Anticlockwise propeller (seen from above) for a 50 g toy quadcopter. It should lift about 0.23 N at 45,000 rpm for 0.8 mN m of torque.

Take the motor's front face as height zero. The shaft is 1.0 mm in diameter and ends at 5.5. A fixed cap round it ends at 1.2. The neighbouring rotors, of the same size, stand 49.5 mm away on two sides. A light ring sweeps a sphere of 60 mm radius, centred 35 mm from this axis and 6.1 below height zero; nothing may touch it.

Children and walls will hit the blades, and owners replace propellers with bare fingers, without glue or tools. We need 200,000 a year of this hand.

The sphere and the neighbours limit the diameter to under 48 mm. I take 40, which leaves 9.5 mm between tips and nearly 4 mm to the ring.

Nylon 6 is tough enough for knocks and moulds in thin sections. At 45,000 rpm each blade pulls with about 16 N; over some 3 mm² near the root that is 5 MPa.

There are two blades. Their angle falls from 30 degrees at the root to 12 at the tip, because the tip moves faster. The chord is widest, 6.8 mm (6.6 in plan), at 12 mm radius. Sections have 5 % camber and thin toward the trailing edge.

The hub is 3.8 mm across and 6 high. Its bore is 0.95 mm, pressed on the 1.0 mm shaft, and 4 mm deep, so the shaft's end stops the hub 0.3 mm above the cap. The first millimetre is a lead-in. The other 3 mm grip, which should still let two fingers pull it off; that needs a test.

The part in CadQuery (millimetres):

```python
"""Propeller CCW. z = 0 is the hub's underside, 1.5 mm above the motor's front face; the shaft enters from below."""

import math
import cadquery as cq

SPINDLE_PRESS = 0.05
MOTOR_SHAFT_D = 1
PROP_D, PROP_HUB_D, PROP_HUB_H, PROP_BORE = 40, 3.8, 6, 4
PROP_MOUTH = 1  # the bore's lead-in; the other 3 mm grip, and should let two fingers pull the propeller off (to be tested)
BLADE = [(1, 2.6, 30, 3, 1.1), (4, 4.2, 24, 3.05, 0.9), (8, 6, 18, 3.1, 0.8), (12, 6.6, 15, 3.2, 0.75),
         (16, 5.8, 13, 3.3, 0.7), (18.6, 3.9, 12, 3.4, 0.7), (PROP_D / 2, 1.4, 12, 3.5, 0.6)]
CAMBER, BLADE_TAPER = 0.05, 0.2  # of the chord; of the thickness, from the middle to each edge


def polar(r, angle):
    return (r * math.cos(math.radians(angle)), r * math.sin(math.radians(angle)))


def mean_line(hand, u, chord, angle, height):
    """A point of a section's cambered middle, from u = -1 to 1 across its chord; the leading edge is the higher one, and hand 1 turns anticlockwise."""
    return (u * chord / 2, height + hand * u * chord / 2 * math.tan(math.radians(angle)) + CAMBER * chord * (1 - u * u))


def blade_section(hand, r, chord, angle, height, thick):
    """A cambered section, round at its leading edge and thin at its trailing edge."""
    points = []
    for u, v in (polar(1, 90 + 30 * k) for k in range(12)):
        y, z = mean_line(hand, u, chord, angle, height)
        points.append((y, z + math.copysign(abs(v) ** 0.7, v) * thick / 2 * (1 + BLADE_TAPER * hand * u)))
    return cq.Workplane("YZ", origin=(r, 0, 0)).spline(points, periodic=True, makeWire=True).val()


hand = 1

blade = cq.Workplane(obj=cq.Solid.makeLoft([blade_section(hand, *row) for row in BLADE]))

bore_r = (MOTOR_SHAFT_D - SPINDLE_PRESS) / 2
bore = (
    cq.Workplane("XZ")
    .polyline([(0, 0), (MOTOR_SHAFT_D / 2 + 0.25, 0), (bore_r, PROP_MOUTH), (bore_r, PROP_BORE), (0, PROP_BORE)])
    .close()
    .revolve(360, (0, 0), (0, 1))
)

prop = (
    cq.Workplane("XY")
    .circle(PROP_HUB_D / 2)
    .extrude(PROP_HUB_H)
    .faces(">Z")
    .edges()
    .fillet(PROP_HUB_D / 2 - 0.4)
    .union(blade)
    .union(blade.rotate((0, 0, 0), (0, 0, 1), 180))
    .cut(bore)
)

result = prop
```
